Three stiffeners at 220 mm pitch support each steel battery cover in a cart's deck from below, and this is one of them. The cover is 8 mm thick and spans 390 mm clear between its side bearers; battery fittings come up to 40 mm below its underside, and a misplaced load can put 12.3 kN on a 100 x 100 mm foot at mid-span. The place is dusty and not sealed against water, and 240 pieces are needed a year.

Without help, a 220 mm strip of the cover would see 1.04 kN m / 2,350 mm³ = 444 MPa and yield. A flat bar on edge puts steel where it counts. I take S235 bar, 30 mm high and 15 mm thick.

Together with its strip of plate, the rib has an I of about 172,000 mm⁴. If it carries the whole foot alone, its lower edge sees about 180 MPa, against a yield of 235.

The height leaves 10 mm above the battery fittings. The length is 380 mm, so each end stops 5 mm short of its bearer and the cover can drop in freely. Square saw cuts are enough, and the bar needs no holes. It is welded to the cover and painted with it.

CAD program (build123d, mm):

```python
"""Hatch rib. Flat bar on edge, welded across the hatch's underside."""

from build123d import *

DECK_W = 2000
OVERHANG = 15
SKIRT_T = 5
SKIRT_X = DECK_W / 2 - OVERHANG
HATCH_W = 430
HATCH_LAP = 20
BEAM_W = 75
OUTER_X = SKIRT_X - SKIRT_T - BEAM_W
HATCH_X = OUTER_X + HATCH_LAP - HATCH_W / 2
BEARER_X = HATCH_X - HATCH_W / 2 + HATCH_LAP
RIB_L = OUTER_X - BEARER_X - 10
RIB_H = 30
RIB_T = 15
UP = (Align.CENTER, Align.CENTER, Align.MIN)

with BuildPart() as rib:
    Box(RIB_L, RIB_T, RIB_H, align=UP)

result = rib.part
```
